- Lowest plate of a desktop robot arm. It carries the whole arm, 1.4 kg plus a 400 g load, and joins it to a baseboard.
- Datum: the arm's vertical axis; angles from straight ahead.
- Above: eight 5 mm hexagon posts with M3 threads, on a 147 mm circle at 22.5°, 67.5° and so on.
- Below: four M5 bushes on a 168 mm circle at 45°, 135°, 225° and 315°.
- It stands on eight stick-on rubber feet, 12 mm across and 2 mm high, and on four rubber washers of that size round the M5 screws. The wider the eight stand, the better the arm resists tipping when not bolted down. Nothing may reach lower than the feet.
- A circuit board hangs above. The plugs of its four leads, within 40 mm of both centre lines, must be reached from below.
- Tipping moment up to 6 N m in any direction, if the arm stalls while pressing down on the bench.
- Must stay inside a 230 mm circle.
- Dry classroom; 250 a year.

The plate has to spread its feet wide, stay flat and leave its middle open. I rout it from 5 mm ABS sheet: 250 a year pays for no mould, and the loads are small. A laser won't do, as it melts the edges of ABS and drives off hydrogen cyanide; a 3 mm cutter gets into every corner. Tipping toward a table screw, 6 N m pulls the opposite M5 screw with 6 / 0.168 = 36 N at most.

An octagon, 188 mm across flats and 203 mm over corners, puts a corner at each post angle. The feet fit there on a 190 mm circle, with 0.2 mm of plate beyond their edges. The M5 holes are 5.5 mm and keep 7 mm of material to the flats.

An 80 mm square window, with 2 mm corner radii, opens the way to the board's sockets.

The eight post screws come from below. An M3 cap head is 3 mm high and would touch the table before the 2 mm feet, so the holes are countersunk at 90° to 6.7 mm across. That leaves over 3 mm of plate under each head.

The model, in OpenSCAD:

```openscad
// Bottom plate.

$fn = 96;

PLATE = 5;
CORNER = 1;
CLEAR = 3.4;  // M3
SINK_D = 6.72;  // ISO 10642 M3
BOTTOM_AF = 188;
WINDOW = 80;
TABLE_R = 84;
TABLE_HOLE = 5.5;  // for M5, ISO 273
LOWER_R = 73.5;

eps = 0.01;

module ring(radius, count, start = 0) {
    for (k = [0 : count - 1])
        rotate(start + k * 360 / count)
            translate([radius, 0, 0])
                children();
}

module round_corners(r) {
    offset(r = r) offset(delta = -r) children();
}

module outline() {
    difference() {
        round_corners(2 * CORNER)
            rotate(22.5)
                circle(r = BOTTOM_AF / 2 / cos(22.5), $fn = 8);
        round_corners(2 * CORNER)
            square(WINDOW, center = true);
    }
}

// Through hole, countersunk at 90 degrees from the underside
module countersunk_hole() {
    translate([0, 0, -eps])
        cylinder(h = PLATE + 2 * eps, d = CLEAR);
    translate([0, 0, -eps])
        cylinder(h = (SINK_D - CLEAR) / 2 + eps, r1 = SINK_D / 2 + eps, r2 = CLEAR / 2);
}

difference() {
    linear_extrude(PLATE)
        outline();
    ring(TABLE_R, 4, 45)
        translate([0, 0, -eps])
            cylinder(h = PLATE + 2 * eps, d = TABLE_HOLE);
    ring(LOWER_R, 8, 22.5)
        countersunk_hole();
}
```
